A twelve-tooth servo stator needs a winding for each tooth, 600,000 a year. Four in series make a phase, which must have about 130 turns and carry 4.8 A continuously and 15 A at peak. From the motor's axis and the tooth's centre line, the insulated tooth is 5.9 mm wide, with room for wire from 22.95 to 32.55 mm out. The stack is 48 mm long, with a 3.3 mm insulating bridge on each end. An equal winding sits on the next tooth, 30 degrees round, and a winding needle must still pass between them. Both ends go through a board whose far side is 8.5 mm above the stack: one near the bore, one over the yoke.

Four times 33 gives 132 turns, so I need 33 on the tooth. Copper wire of 0.8 mm, 0.84 over its enamel, is about the thickest that leaves the needle a way: neighbouring coils stay about 1.9 mm apart.

The wire is laid in layers of 10, 9, 9 and 5, at a pitch of 0.87 mm. The first runs from the bore toward the yoke, the next comes back, and so on. The short fourth layer lies toward the yoke, where the slot is widest. With four layers the wire also finishes on the return, and from there it is led out over the yoke, away from its start near the bore. Both ends stand 9.1 mm above the stack, 0.6 mm through the board for soldering.

The length is about 4.3 m, so a coil has 0.0172 × 4.3 / 0.503 = 0.15 ohm and makes 3.4 W at 4.8 A when cold.

The model, in build123d:

```python
"""Coil. X runs out along the tooth from the motor's axis. Z starts at the stack's front end; the board lies beyond its back end, at Z = 48."""

import math
from build123d import *

SHEET, SHEETS = 0.5, 96  # the stack is gauged and welded under the press, to 48 within 0.1
STACK_L = SHEET * SHEETS
TOOTH_W = 5.4
YOKE_U = 32.8
LINER_T = 0.25
BRIDGE_H = 3.3
BOARD_SEAT_H = 7.3
ENAMELLED_D = 0.84
WIRE_PITCH = 0.87
WIRE_BEND_R = 1.4
LAYER_TURNS = (10, 9, 9, 5)  # from the bore toward the yoke, back, and so again: 33 turns, and 2 mm left for the needle
FINISH_Z, FINISH_U = 5.3, 33.3
RING_BOARD_T = 1.2
COIL_TAIL = BOARD_SEAT_H + RING_BOARD_T + 0.6


def coil_corners():
    """The wire's corners round a tooth as (y, z, radius, step along the tooth), from its start to where it leaves for the rim. It steps at the front and climbs a layer at the back."""
    beside = lambda layer: TOOTH_W / 2 + LINER_T + (layer + 0.5) * WIRE_PITCH
    layers = [layer for layer, turns in enumerate(LAYER_TURNS) for _ in range(turns)]
    corners = [(beside(0), STACK_L + COIL_TAIL, 0, 0)]
    for layer, after in zip(layers, [*layers[1:], None]):
        over, radius = BRIDGE_H + ENAMELLED_D / 2 + layer * WIRE_PITCH, WIRE_BEND_R + layer * WIRE_PITCH
        step = WIRE_PITCH / 2 * (-1 if layer % 2 else 1)
        corners += [(beside(layer), -over, radius, step), (-beside(layer), -over, radius, step)]
        if after is not None:
            corners += [(-beside(layer), STACK_L + over, radius, 0), (beside(after), STACK_L + over, radius, 0)]
    return [*corners, (corners[-1][0], STACK_L + FINISH_Z, WIRE_BEND_R, 0)]


COIL_START_U = YOKE_U - LINER_T - (LAYER_TURNS[0] + 0.5) * WIRE_PITCH

corners, u = coil_corners(), COIL_START_U
points = [Vector(0, y, z) for y, z, _, _ in corners]
start = here = points[0] + (u, 0, 0)
with BuildPart() as coil:
    with BuildLine() as wire:
        for before, corner, after, (_, _, radius, step) in zip(points, points[1:], points[2:], corners[1:]):
            way_in, way_out = (corner - before).normalized() * radius, (after - corner).normalized() * radius
            enter, leave = corner - way_in + (u, 0, 0), corner + way_out + (u + step, 0, 0)
            Line(here, enter)
            if step:
                helix = [enter + way_in * math.sin(t * math.pi / 2) + way_out * (1 - math.cos(t * math.pi / 2)) + (step * t, 0, 0) for t in (0, 0.25, 0.5, 0.75, 1)]
                Spline(*helix, tangents=(way_in, way_out))
            else:
                TangentArc(enter, leave, tangent=way_in)
            here, u = leave, u + step
        y, z = points[-1].Y, points[-1].Z
        FilletPolyline(here, (u, y, z), (FINISH_U, y, z), (FINISH_U, y, STACK_L + COIL_TAIL), radius=WIRE_BEND_R)
    with BuildSketch(Plane(start)):
        Circle(ENAMELLED_D / 2)
    sweep(path=wire.wire())

result = coil.part
```
